The case of a small car's differential takes up to 1,400 N·m in either sense from a ring gear and passes it to a cross shaft, in splashed oil at -30 to 120 °C; 100,000 are needed a year. Along the axis from the lower end, 40 mm bearing cones sit at 0 to 19 and 126 to 145 mm, the steel ring gear (84 mm bore, eight M10 threads on a 136 mm circle, rim 160 mm inside) seats from below at 33 mm, and the 15.95 x 107 mm cross shaft lies at 83 mm, held by a 6 x 60 mm pin 47 mm off the axis. From that 83 mm centre, two 70 mm side gears have 34.96 mm hubs out to 38 mm and washers seated at 31 mm, two 52 mm pinions bear on washers of 43 mm outer radius, and drive shafts enter through 29 mm bores.

The gears have to get inside, so the case is either two bolted halves or one piece with windows. One piece saves a casting and a joint. Its windows are 74 x 60 mm and pass the 70 mm side gear with its axis upright.

It is ductile iron, sand cast round one core with 1.5° draft. Iron expands nearly like the steel gear, so the pilot's 0.05 mm interference lasts in the cold.

The 156 mm flange leaves 2 mm to the gear's rim. It is 9.5 mm thick, and 10.5 mm under the bolt heads, where bosses are spot-faced.

At peak torque each end of the cross shaft presses its wall with 1,400 / (2 x 0.0474) = 14.8 kN, or 90 MPa over 16 x 10.3 mm.

The pin's hole starts at the gear's seat, where the gear will cover it, and narrows to 5 mm above the pin. Two helical grooves in each hub bore bring in oil.

The part in CadQuery (millimetres):

```python
"""Case."""

from math import cos, pi, radians, sin, sqrt, tan
import cadquery as cq

LENGTH = 145
CENTRE_Z = 83  # where the cross shaft meets the main axis
HUB_BORE, EDGE = 29, 0.5
OIL_GROOVE_W, OIL_GROOVE_D, OIL_LEAD, OIL_STARTS = 3, 30, 36, (120, 300)  # two helical grooves right through each hub bore
BEARING_BORE, BEARING_W = 40, 19  # seat of a 32008 tapered roller bearing
JOURNAL_D = BEARING_BORE + 0.035
SHOULDER_D, SHOULDER_H = 52, 2
FLANGE_D, FLANGE_TOP = 156, 42.5
FLANGE_Z = 33  # the ring gear's seat
PILOT_D, PILOT_Z, PILOT_FIT = 84, 24, 0.05  # the gear is shrunk on at 130 C, and its web shuts the pin's hole
BARREL_D, DOME_Z = 108, 90
CONE_D, CONE_Z = 80, 117  # turned cone under the upper bearing
BARREL_FLATS = 69
COLLAR_D, COLLAR_SLOPE = 114, 18
LUG_W, LUG_Y, LUG_Z, LUG_TOP, LUG_R, LUG_DRAFT = 29, 54, 40, 51.5, 7, 15
RIB_T, RIB_H, RIB_TIP_H, RIB_ANGLE, RIB_L, RIB_BLEND = 4.5, 22, 2.5, 57, 27, 1.5
RECESS_X, RECESS_Z, RECESS_W, RECESS_MOUTH, RECESS_FLARE, RECESS_DRAFT = 43.5, 99, 12, 20, 5, 6
DENT_W, DENT_L, DENT_SLOPE = 8, 4.5, 25
MOUTH_D = 5
WINDOW_W, WINDOW_H, WINDOW_R = 74, 60, 25
ROOM_R, ROOM_H = 44, 66  # cast room round the gears
SEAT_R = 43  # spherical pinion seats
THRUST_Z, THRUST_D = 31, 48  # side gear seats, from the centre
SOCKET_D, SOCKET_Z = 35, 39  # counterbores for the side gears' hubs
DRAFT, CAST_R, BLEND_R = 1.5, 3, 2
BOLTS, BOLT_CIRCLE, BOLT_HOLE = 8, 136, 11
BOSS_D, BOSS_TOP, SPOT_D = 22, 43.5, 23
SHAFT_BORE = 16
PIN_D, PIN_X, PIN_TOP = 6, -47, 96
BOLT_AT = [(BOLT_CIRCLE / 2 * cos(a), BOLT_CIRCLE / 2 * sin(a)) for a in (2 * pi * (k + 0.5) / BOLTS for k in range(BOLTS))]
SLOPE = tan(radians(DRAFT))
WINDOW_FACE = cq.Plane((0, BARREL_FLATS / 2, CONE_Z), (1, 0, 0), (0, 1, SLOPE))
BARREL_CORNER = cq.Vector(sqrt(BARREL_D**2 - BARREL_FLATS**2) / 2, BARREL_FLATS / 2, FLANGE_TOP)


def rims(body, r):
    """The body's round edges of this radius."""
    return body.edges("%CIRCLE").filter(lambda e: abs(e.radius() - r) < 0.01)


def case_scoop():
    """What is left out beside the barrel on one window side: down to a sloping collar with a lug."""
    lug = (
        cq.Workplane("XY", origin=(0, 0, LUG_Z))
        .placeSketch(cq.Sketch().rect(LUG_W, 2 * LUG_Y).vertices().fillet(LUG_R))
        .extrude(LUG_TOP - LUG_Z, taper=LUG_DRAFT)
        .faces(">Z").edges().fillet(BLEND_R)
    )
    rise = COLLAR_D / 2 * tan(radians(COLLAR_SLOPE))
    scoop = (
        cq.Workplane("XZ")
        .polyline([(0, FLANGE_TOP + rise), (COLLAR_D, FLANGE_TOP - rise), (COLLAR_D, LENGTH), (0, LENGTH)])
        .close()
        .revolve(360, (0, 0, 0), (0, 1, 0))
        .intersect(cq.Workplane(WINDOW_FACE).rect(2 * FLANGE_D, 2 * FLANGE_D).extrude(FLANGE_D))
        .cut(lug)
    )
    largest = cq.selectors.AreaNthSelector(-1)
    scoop = (
        scoop.faces("%CONE").faces(largest).edges()
        .filter(lambda e: abs(e.Center().x) < LUG_W and BARREL_FLATS / 2 + BLEND_R < e.Center().y < LUG_Y)
        .fillet(BLEND_R)
    )
    return (
        scoop.faces("%PLANE").faces(largest).edges()
        .filter(lambda e: e.Center().z < LUG_TOP + BLEND_R)
        .fillet(BLEND_R)
    )


def case_barrel():
    """The domed barrel, flattened on both window sides."""
    scoop = case_scoop()
    foot, toe, shoulder = BARREL_D / 2 + (DOME_Z - FLANGE_TOP) * SLOPE, COLLAR_D / 2 + CAST_R, LENGTH - BEARING_W
    barrel = (
        cq.Workplane("XZ")
        .moveTo(0, FLANGE_Z)
        .lineTo(toe, FLANGE_Z)
        .lineTo(toe, FLANGE_TOP)
        .lineTo(foot, FLANGE_TOP)
        .lineTo(BARREL_D / 2, DOME_Z)
        .tangentArcPoint((CONE_D / 2, CONE_Z), relative=False)
        .lineTo(SHOULDER_D / 2, shoulder - SHOULDER_H)
        .lineTo(SHOULDER_D / 2, shoulder)
        .lineTo(0, shoulder)
        .close()
        .revolve(360, (0, 0, 0), (0, 1, 0))
    )
    return rims(barrel, foot).fillet(CAST_R).cut(scoop).cut(scoop.mirror("XZ"))


def case_rib():
    """A rib from one corner of the barrel out to the flange's edge."""
    tip, top = cq.Vector(RIB_L, RIB_TIP_H), cq.Vector(0, RIB_H)
    chord = top - tip
    bend = chord.normalized() + cq.Vector(-1, 0.1).normalized()
    middle = tip + bend * (chord.dot(chord) / (2 * bend.dot(chord)))
    side = (
        cq.Workplane("XZ", origin=(0, RIB_T, 0))
        .moveTo(0, RIB_H)
        .lineTo(-RIB_T, RIB_H)
        .lineTo(-RIB_T, 0)
        .lineTo(RIB_L, 0)
        .lineTo(RIB_L, RIB_TIP_H)
        .threePointArc((middle.x, middle.y), (0, RIB_H))
        .close()
        .extrude(2 * RIB_T)
    )
    half = RIB_T / 2
    crest = half - RIB_H * SLOPE
    section = (
        cq.Workplane("YZ", origin=(-RIB_L, 0, 0))
        .polyline([(-crest, RIB_H), (-half, 0), (-RIB_T, 0), (-RIB_T, -RIB_T),
                   (RIB_T, -RIB_T), (RIB_T, 0), (half, 0), (crest, RIB_H)])
        .close()
        .extrude(2 * RIB_L)
        .edges("|X")
        .edges(cq.selectors.BoxSelector((-1, -half - 1, -1), (1, half + 1, 1)))
        .fillet(BLEND_R)
    )
    return (
        side.intersect(section)
        .rotate((0, 0, 0), (0, 0, 1), RIB_ANGLE)
        .translate(BARREL_CORNER)
        .intersect(cq.Workplane("XY").circle(FLANGE_D / 2).extrude(LENGTH))
    )


def is_upright(edge):
    """Whether this is an edge up the barrel's wall beside a rib."""
    at = edge.Center()
    return (
        edge.BoundingBox().zlen > RIB_H / 2
        and at.z < FLANGE_TOP + RIB_H
        and abs(abs(at.x) - BARREL_CORNER.x) < RIB_T
        and abs(abs(at.y) - BARREL_CORNER.y) < RIB_T
    )


def case_body():
    """The outside of the casting, without its journals and bosses."""
    half = [(RECESS_X, RECESS_W / 2), (RECESS_X + RECESS_FLARE, RECESS_MOUTH / 2), (FLANGE_D / 2, RECESS_MOUTH / 2)]
    outline = [cq.Vector(x, -y) for x, y in half] + [cq.Vector(x, y) for x, y in half[::-1]]
    floor = cq.Sketch().face(cq.Wire.makePolygon(outline, close=True)).vertices().fillet(CAST_R)
    recess = (
        cq.Workplane("XY", origin=(0, 0, RECESS_Z))
        .placeSketch(floor)
        .extrude(LENGTH - RECESS_Z, taper=-RECESS_DRAFT)
    )
    narrow = DENT_W / 2 - DENT_L * tan(radians(DENT_SLOPE))
    dent = (
        cq.Workplane(cq.Plane((PIN_X - MOUTH_D / 2, 0, RECESS_Z), (0, 1, 0), (-tan(radians(DENT_SLOPE)), 0, 1)))
        .polyline([(-narrow, 0), (narrow, 0), (DENT_W / 2, DENT_L), (-DENT_W / 2, DENT_L)])
        .close()
        .extrude(DENT_L, taper=-DENT_SLOPE)
    )

    # Lower hub, pilot and flange
    hub, pilot = SHOULDER_D / 2, (PILOT_D + PILOT_FIT) / 2
    root = (hub + EDGE, PILOT_Z)
    body = (
        cq.Workplane("XZ")
        .polyline([(0, BEARING_W), (hub, BEARING_W), root, (pilot - 2 * EDGE, PILOT_Z), (pilot, PILOT_Z + 2 * EDGE),
                   (pilot, FLANGE_Z), (FLANGE_D / 2, FLANGE_Z), (FLANGE_D / 2, FLANGE_TOP), (0, FLANGE_TOP)])
        .close()
        .revolve(360, (0, 0, 0), (0, 1, 0))
    )
    body = rims(body, root[0]).fillet(CAST_R)

    ribs = case_rib().mirror("YZ", union=True).mirror("XZ", union=True)
    body = body.union(case_barrel()).union(ribs)
    body = body.edges().filter(is_upright).fillet(RIB_BLEND)
    return body.cut(recess).cut(recess.mirror("YZ")).cut(dent)


def case_room():
    """The room for the gears, with its windows, round the apex."""
    root, back = (THRUST_D / 2 + 1, ROOM_H / 2 + 0.1), ROOM_H / 2 + 1
    pad = (
        cq.Workplane("XZ")
        .polyline([(0, THRUST_Z), (THRUST_D / 2, THRUST_Z), root, (ROOM_R, root[1]), (ROOM_R, back), (0, back)])
        .close()
        .revolve(360, (0, 0, 0), (0, 1, 0))
    )
    pad = rims(pad, root[0]).fillet(BLEND_R)
    reach = BARREL_FLATS / 2 + CAST_R
    windows = (
        cq.Workplane("XZ", origin=(0, reach, 0))
        .rect(WINDOW_W, WINDOW_H)
        .extrude(2 * reach)
        .edges("|Y").fillet(WINDOW_R)
    )
    # The pinion seats are dishes in the two flat walls
    seats = cq.Workplane("YZ").sphere(SEAT_R).cut(cq.Workplane("XY").box(WINDOW_W, 2 * ROOM_R, 2 * ROOM_R))
    return (
        cq.Workplane("XY")
        .sphere(ROOM_R)
        .intersect(cq.Workplane("XY").box(WINDOW_W, 2 * ROOM_R, ROOM_H))
        .union(windows)
        .cut(pad)
        .cut(pad.mirror("XY"))
        .union(seats)
    )


def oil_grooves(length):
    """Two right-hand grooves, in half turns, that run from the origin up a hub bore so long, and out at both its ends."""
    helix = cq.Workplane(obj=cq.Wire.makeHelix(OIL_LEAD, OIL_LEAD / 2, OIL_GROOVE_D / 2))
    groove = (
        cq.Workplane("XZ")
        .moveTo(HUB_BORE / 2, 0)
        .rect(OIL_GROOVE_D - HUB_BORE, OIL_GROOVE_W)
        .sweep(helix, isFrenet=True)
        .val()
    )
    return [
        groove.moved(cq.Location((0, 0, z), (0, 0, 1), start))
        for z in range(-OIL_GROOVE_W, length, OIL_LEAD // 2)
        for start in OIL_STARTS
    ]


top_end = cq.Location((0, 0, LENGTH), (1, 0, 0), 180)
grooves = oil_grooves(CENTRE_Z - SOCKET_Z) + [groove.moved(top_end) for groove in oil_grooves(LENGTH - CENTRE_Z - SOCKET_Z)]

# Journals, hub bores, the side gears' counterbores, the cross bore and the oil grooves
journal = cq.Workplane("XY").circle(JOURNAL_D / 2).extrude(BEARING_W)
case = (
    case_body()
    .cut(case_room().translate((0, 0, CENTRE_Z)))
    .union(journal)
    .union(journal.translate((0, 0, LENGTH - BEARING_W)))
    .cut(cq.Workplane("XY").circle(HUB_BORE / 2).extrude(LENGTH))
    .faces("<Z or >Z").edges().chamfer(EDGE)
    .cut(cq.Workplane("XY", origin=(0, 0, CENTRE_Z - SOCKET_Z)).circle(SOCKET_D / 2).extrude(2 * SOCKET_Z))
    .cut(cq.Workplane("YZ", origin=(-FLANGE_D / 2, 0, CENTRE_Z)).circle(SHAFT_BORE / 2).extrude(FLANGE_D))
    .cut(cq.Workplane("XY").newObject(grooves))
)

# Spot-faced bolt bosses
bosses = (
    cq.Workplane("XY", origin=(0, 0, FLANGE_TOP))
    .pushPoints(BOLT_AT)
    .circle(BOSS_D / 2)
    .extrude(BOSS_TOP - FLANGE_TOP)
    .intersect(cq.Workplane("XY").circle(FLANGE_D / 2).extrude(LENGTH))
)
case = (
    case.union(bosses)
    .cut(cq.Workplane("XY", origin=(0, 0, BOSS_TOP)).pushPoints(BOLT_AT).circle(SPOT_D / 2).extrude(RIB_H))
    .cut(cq.Workplane("XY").pushPoints(BOLT_AT).circle(BOLT_HOLE / 2).extrude(BOSS_TOP))
)

# Pin hole, and its narrow mouth
case = (
    case.cut(cq.Workplane("XY").moveTo(PIN_X, 0).circle(PIN_D / 2).extrude(PIN_TOP))
    .cut(cq.Workplane("XY").moveTo(PIN_X, 0).circle(MOUTH_D / 2).extrude(LENGTH))
)

result = case
```
